- Leads charging current from a cable lug behind a plastic carrier to a copper contact bar in front of it.
- The carrier's floor is 10 mm thick there, with an 18 mm hole. The bar lies flat on the floor's front and has an M8 thread on the hole's axis.
- An M8 bolt from behind clamps the lug. Assume 10 kN of preload, which must not rest on the plastic, as it would creep.
- Behind the carrier the space is open.
- 100 A at 48 V, for long periods.
- Indoor air with some moisture; the joint is not retightened.
- Four per truck, 1,200 a year. Two of the four have a lug; the others only clamp.

If the bolt squeezed plastic, its preload would fade and the joint would heat up. A metal sleeve through the hole takes both the force and the current, so lug, sleeve and bar form one solid stack.

It is turned from copper. The shank is 17.7 mm across and 10.2 mm long, +0.1/0. The floor's own 10 mm would be too short: on a floor only 0.1 mm over size the flange would meet the plastic while the shank was still 0.1 mm short of the bar, so the plastic would take preload and the current would lose its sure path. The carrier's designer is asked to hold the floor to 10 ± 0.1 mm; the shank then always meets the bar's back first, and the flange stays 0.1 to 0.4 mm clear of the plastic. A 9 mm bore clears the bolt. That leaves 182 mm² of copper, and 100 A gives 0.55 A/mm². On the chamfered end face 10 kN presses with about 64 MPa.

A flange 24 mm across and 2.8 mm thick gives the lug a broad seat and keeps the sleeve from slipping through the hole. Silver plating keeps both contact faces conducting in moist air.

The part in FreeCAD (millimetres):

```python
"""Contact sleeve."""

import FreeCAD as App
import Part
from FreeCAD import Vector

EDGE = 0.5
CLEAR = {3: 3.4, 4: 4.5, 5: 5.5, 6: 6.6, 8: 9, 10: 11, 12: 13.5, 16: 17.5}
CHARGE_BLOCK = (340, 190, 20)
CONTACT_SINK = 10
SLEEVE_HOLE, SLEEVE_FLANGE, SLEEVE_PROUD = 18, 3, 0.2  # the shank is so much longer than the floor is thick, and keeps the flange off the plastic
CONTACT_SLEEVE = (CONTACT_SINK - CHARGE_BLOCK[2], (SLEEVE_HOLE - 0.3, SLEEVE_PROUD), (24, SLEEVE_FLANGE))


def make_contact_sleeve():  # carries the current and the bolt's preload through the block
    start, (shank_diameter, shank_end), (flange_diameter, flange_end) = CONTACT_SLEEVE

    shank = Part.makeCylinder(shank_diameter / 2, shank_end - start, Vector(0, 0, start))
    shank = shank.makeChamfer(EDGE, [e for e in shank.Edges if e.BoundBox.ZMax < start + 0.01])

    flange = Part.makeCylinder(flange_diameter / 2, flange_end - shank_end, Vector(0, 0, shank_end))
    flange = flange.makeChamfer(EDGE, [e for e in flange.Edges if isinstance(e.Curve, Part.Circle)])

    bore = Part.makeCylinder(CLEAR[8] / 2, flange_end - start, Vector(0, 0, start))
    return shank.fuse(flange).removeSplitter().cut(bore)


result = make_contact_sleeve()
Part.show(result)
```
